Lower half of the camera case on a toy quadcopter.

- Datum: craft centre and lens axis; x rearward, z up. The split is at z 0.
- Upper half: x -21.5 to 17.5, 20 mm wide, corners of 8 mm radius in front and 5 behind, wall 1.05 mm. Two bosses with 1.1 mm pilots at x -7 and 12.5 end on the camera board.
- Camera board: 27 x 15 x 0.8 mm with square corners, x -11.5 to 15.5, underside at z -2.7, drilled for the same two screws, 1.4 x 5 mm, driven from below. It gives off 0.9 W, and warm air leaves through the roof.
- Lens barrel 6.6 mm across, facing forward; lead 1.5 mm thick, leaving at x 10 on the +y side.
- The ground is 45.5 mm below the datum when the craft stands.
- Up to 10 g may be hung on it.
- Yearly need: 100,000.

Two screws have to clamp case, board and upper half together. I stand two posts, 4.5 mm across, from the floor up to the board. Each is hollow from below, so the screw's head sits inside on a 1.2 mm floor. After that floor and the 0.8 mm board, 3 mm of the 5 mm screw is left for the upper boss.

The shell is ABS, 5.5 mm deep with walls of 1.05 mm. It parts on the seam. Lens and lead pass through half holes there, which the mould forms without slides.

The rear corners have a radius of 4 mm outside. At the upper half's 5 mm, the board's two square rear corners would run 0.05 mm into the rounded inner corners of the shell; 4 mm, with the same wall, leaves the board 0.36 mm there. I ask the upper half's designer to go from 5 to 4 mm as well, since otherwise my corners stand out 0.4 mm past those at the seam.

Thin walls wander at the seam, so four ribs carry tabs that rise 1.6 mm into the upper half, 0.1 mm inside its wall at the seam. From there they slope inward up to the tip, to find their way in.

Warm air goes out at the roof, so it needs a way in below. Eight slots of 4.6 x 1.5 mm in the floor, four on each side, provide it.

The part in CadQuery (millimetres):

```python
"""Camera bottom. Here z is the height over the ground: the seam, z 0 in the brief, lies at 45.5."""

import math
import cadquery as cq

DRAFT = 1
SLOPE = math.tan(math.radians(DRAFT))
PLAY = 0.1
CLEAR_D = 1.6
WELL_D = 3
TUBE_D = 4.5
TUBE_FLOOR = 1.2
TAB_H = 1.6
CAMERA_FRONT, CAMERA_REAR, CAMERA_HALF, CAMERA_FLOOR, CAMERA_SEAM, CAMERA_WALL = -21.5, 17.5, 10, 40, 45.5, 1.05
CAMERA_CORNERS = (8, 4)  # front, rear; the rear ones clear the camera board's square corners
CAMERA_ROUND = 2.5
CAMERA_SCREWS = (-7, 12.5)
CAMERA_RIBS, CAMERA_RIB_W, CAMERA_RIB_DEPTH, CAMERA_VENTS, CAMERA_VENT_SIZE, CAMERA_VENT_Y = (-13, 3), 1.1, 1.3, (-2.5, 0.5, 5.5, 8.5), (4.6, 1.5), 4.4
MODULE_Z = 42.8
BARREL_D = 6.6
LEAD_X = 10
LEAD_D = 1.5


def turned(points):
    """A solid turned about z from its (radius, height) corners."""
    return cq.Workplane("XZ").polyline(points).close().revolve(360, (0, 0, 0), (0, 1, 0))


def pin(d, tip, root, slope=SLOPE):
    """A drafted boss or hole along z: d across at the height tip, wider toward the height root."""
    return turned([(0, tip), (d / 2, tip), (d / 2 + slope * abs(root - tip), root), (0, root)])


def wedge_between(first, second):
    """A loft between two level rectangles, each (x0, x1, y0, y1, z)."""
    wires = [
        cq.Wire.makePolygon([cq.Vector(x0, y0, z), cq.Vector(x1, y0, z), cq.Vector(x1, y1, z), cq.Vector(x0, y1, z)], close=True)
        for x0, x1, y0, y1, z in (first, second)
    ]
    return cq.Workplane(obj=cq.Solid.makeLoft(wires, True))


def block(x0, x1, y0, y1, tip, root, slope=SLOPE):
    """A drafted rib or pocket along z: of these sizes at the height tip, wider toward the height root."""
    more = slope * abs(root - tip)
    return wedge_between((x0, x1, y0, y1, tip), (x0 - more, x1 + more, y0 - more, y1 + more, root))


def both_sides(shape):
    return shape.mirror("XZ", union=True)


def camera_body(depth=0):
    """The camera case below its seam, at a depth under the skin."""
    front, rear = CAMERA_CORNERS
    plan = (
        cq.Sketch()
        .rect(CAMERA_REAR - CAMERA_FRONT - 2 * depth, 2 * (CAMERA_HALF - depth))
        .vertices("<X")
        .fillet(front - depth)
        .reset()
        .vertices(">X")
        .fillet(rear - depth)
        .reset()
    )
    seam = cq.Plane(((CAMERA_FRONT + CAMERA_REAR) / 2, 0, CAMERA_SEAM), (1, 0, 0), (0, 0, -1))
    return (
        cq.Workplane(seam)
        .placeSketch(plan)
        .extrude(CAMERA_SEAM - CAMERA_FLOOR - depth, taper=2 * DRAFT)
        .faces("<Z")
        .edges()
        .fillet(CAMERA_ROUND - depth)
    )


def camera_ports():
    """The lens's hole and the lead's, both on the seam; the halves pinch the lead's jacket."""
    lens = cq.Workplane("YZ", origin=(CAMERA_FRONT - 1, 0, CAMERA_SEAM)).circle(BARREL_D / 2 + PLAY).extrude(4)
    lead = cq.Workplane("XZ", origin=(LEAD_X, CAMERA_HALF + 1, CAMERA_SEAM)).circle((LEAD_D - PLAY) / 2).extrude(3)
    return lens, lead


inner, half = CAMERA_HALF - CAMERA_WALL, CAMERA_RIB_W / 2

room = camera_body(CAMERA_WALL)
for x in CAMERA_SCREWS:
    room = room.cut(pin(TUBE_D, MODULE_Z, CAMERA_FLOOR).translate((x, 0, 0)))
for x in CAMERA_RIBS:
    room = room.cut(both_sides(block(x - half, x + half, inner - CAMERA_RIB_DEPTH, CAMERA_HALF, CAMERA_SEAM, CAMERA_FLOOR)))

case = camera_body().cut(room)
for port in camera_ports():
    case = case.cut(port)
for x in CAMERA_RIBS:
    tab = wedge_between(
        (x - half, x + half, inner - CAMERA_RIB_DEPTH, inner - PLAY, CAMERA_SEAM),
        (x - half, x + half, inner - CAMERA_RIB_DEPTH, inner - 0.4, CAMERA_SEAM + TAB_H),
    )
    case = case.union(both_sides(tab))
for x in CAMERA_SCREWS:
    case = case.cut(pin(WELL_D - 0.1, MODULE_Z - TUBE_FLOOR, CAMERA_FLOOR).translate((x, 0, 0)))
    case = case.cut(pin(CLEAR_D, MODULE_Z, CAMERA_FLOOR, 0).translate((x, 0, 0)))

vents = (
    cq.Workplane("XY", origin=(0, 0, CAMERA_FLOOR))
    .pushPoints([(x, s * CAMERA_VENT_Y) for x in CAMERA_VENTS for s in (-1, 1)])
    .slot2D(*CAMERA_VENT_SIZE, 90)
    .extrude(CAMERA_WALL + 0.5)
)

result = case.cut(vents)
```
